Lower half of a hand-set tilt hinge for an outdoor camera. Datum: the pan axis at this part's underside; forward is the way the camera looks.
- Below: a plastic cap with a 4 mm centring peg on the axis, and three 2.9 mm screws at radius 19.5, one straight ahead and the others 120 degrees to each side. The cap's flat top has a radius of 25 mm.
- Pivot: 7.3 mm ahead and 8.5 up, across the head. Two M4 x 6 screws come in from the sides, reach 3 mm into this part and clamp it.
- Camera plate: its cheeks stand outside this part, 24.3 mm apart inside. Its flat underside is 5.4 mm above the pivot and runs into the cheeks in bends of 1.2 mm inside radius; its front edge is 7.5 mm ahead of the pivot. It tilts 23 degrees up and 43.5 down, and this part ends the downward travel.
- The camera pulls 0.44 N m about the pivot, and friction alone must hold it.
- Rain, -25 to 55 C. 30,000 a year.

DC01 sheet, 1.5 mm thick, bends into a flat foot with two upright cheeks in one progressive die. It is painted black afterwards, so the cut edges are covered too.

The cheeks are 24 mm apart outside, which leaves 0.15 mm a side for the scatter of the bends and the paint; the pivot screws draw it shut. At a friction of 0.15 and a radius of 3 mm on two faces, 0.44 N m needs 490 N from each screw. Sheet alone gives M4 only two turns, so a collar is drawn inward and tapped, making 2.8 mm or four turns.

The cheeks are rounded at 4.3 mm about the pivot and clear the camera plate by 1.1 mm under its flat, but their outer edges clear the inside of its bends by only 0.15 mm, no more than the play at the sides. Their shoulders slope away on both sides and stop the plate's bends, just behind its front edge, at full downward tilt.

The foot is a T: a narrow nose holds the front screw and a cross bar the two behind, so all three heads lie outside the cheeks.

The model, in build123d:

```python
"""Hinge foot."""

import math
from build123d import *

CLEAR = 3.3
SCREW_R, SCREW_ANGLES = 19.5, (60, 180, 300)
PEG_D, PEG_PLAY = 4, 0.25  # centres the foot
PIVOT_X, PIVOT_H = -7.3, 8.5
FOOT_T, FOOT_BEND, FOOT_HALF = 1.5, 1, 12
FOOT_FRONT, FOOT_REAR = -15.8, 4.6  # ends of the cheeks
FOOT_NOSE = [(-23.1, 2.2, 2.6), (FOOT_FRONT, 8.6, 1)]
FOOT_CHEEK = [(FOOT_FRONT, 6.8, 1), (-7.7, 13.9, 4.3), (FOOT_REAR, 5.7, 1.5)]
FOOT_BAR = [(FOOT_REAR, 8.2, 0.7), (6.2, 8.2, 0.7), (6.2, 20.5, 3.4), (13.3, 20.5, 3.4)]
PIVOT_D = 4
COLLAR_H = 1.3  # drawn round the thread: four turns in all, which outlast the screw
BOTTOM = (Align.CENTER, Align.CENTER, Align.MIN)


def polar(radius, angle):
    return radius * math.cos(math.radians(angle)), radius * math.sin(math.radians(angle))


def mirrored(corners):
    """A whole outline from its half at +y."""
    return corners + [(x, -y, r) for x, y, r in reversed(corners)]


def rounded(corners, plane=Plane.XY):
    """A polygon of (x, y, corner radius)."""
    with BuildSketch(plane) as outline:
        with BuildLine():
            Polyline(*[corner[:2] for corner in corners], close=True)
        make_face()
        for x, y, radius in corners:
            if radius:
                fillet(outline.vertices().sort_by_distance((x, y, 0))[0], radius)
    return outline.sketch


def bend(plane, length, radius, thickness):
    """The quarter round of a sheet's bend, about the plane's origin, below it and toward its +x."""
    with BuildPart() as arc:
        with BuildSketch(plane):
            Circle(radius + thickness)
            Circle(radius, mode=Mode.SUBTRACT)
            Rectangle(radius + thickness, radius + thickness, align=(Align.MIN, Align.MAX), mode=Mode.INTERSECT)
        extrude(amount=length)
    return arc.part


FOOT_HOLES = [(0, 0, PEG_D + PEG_PLAY)] + [(*polar(SCREW_R, angle), CLEAR) for angle in SCREW_ANGLES]

knee = FOOT_BEND + FOOT_T
flat = FOOT_HALF - knee
with BuildPart() as foot:
    add(bend(Plane((FOOT_FRONT, flat, knee), x_dir=(0, 1, 0), z_dir=(1, 0, 0)), FOOT_REAR - FOOT_FRONT, FOOT_BEND, FOOT_T))
    outside = Plane.XZ.offset(-FOOT_HALF)
    extrude(rounded([(FOOT_FRONT, knee, 0), *FOOT_CHEEK, (FOOT_REAR, knee, 0)], outside), amount=FOOT_T, dir=(0, -1, 0))
    with Locations(outside.location * Pos(PIVOT_X, PIVOT_H)):
        Cylinder((PIVOT_D + FOOT_T) / 2, FOOT_T + COLLAR_H, align=BOTTOM)
        Cylinder(PIVOT_D / 2, FOOT_T + COLLAR_H, align=BOTTOM, mode=Mode.SUBTRACT)
    mirror(about=Plane.XZ)
    extrude(rounded(mirrored([*FOOT_NOSE, (FOOT_FRONT, flat, 0), (FOOT_REAR, flat, 0), *FOOT_BAR])), amount=FOOT_T, dir=(0, 0, 1))
    for x, y, d in FOOT_HOLES:
        with Locations((x, y)):
            Cylinder(d / 2, FOOT_T, align=BOTTOM, mode=Mode.SUBTRACT)

result = foot.part
```
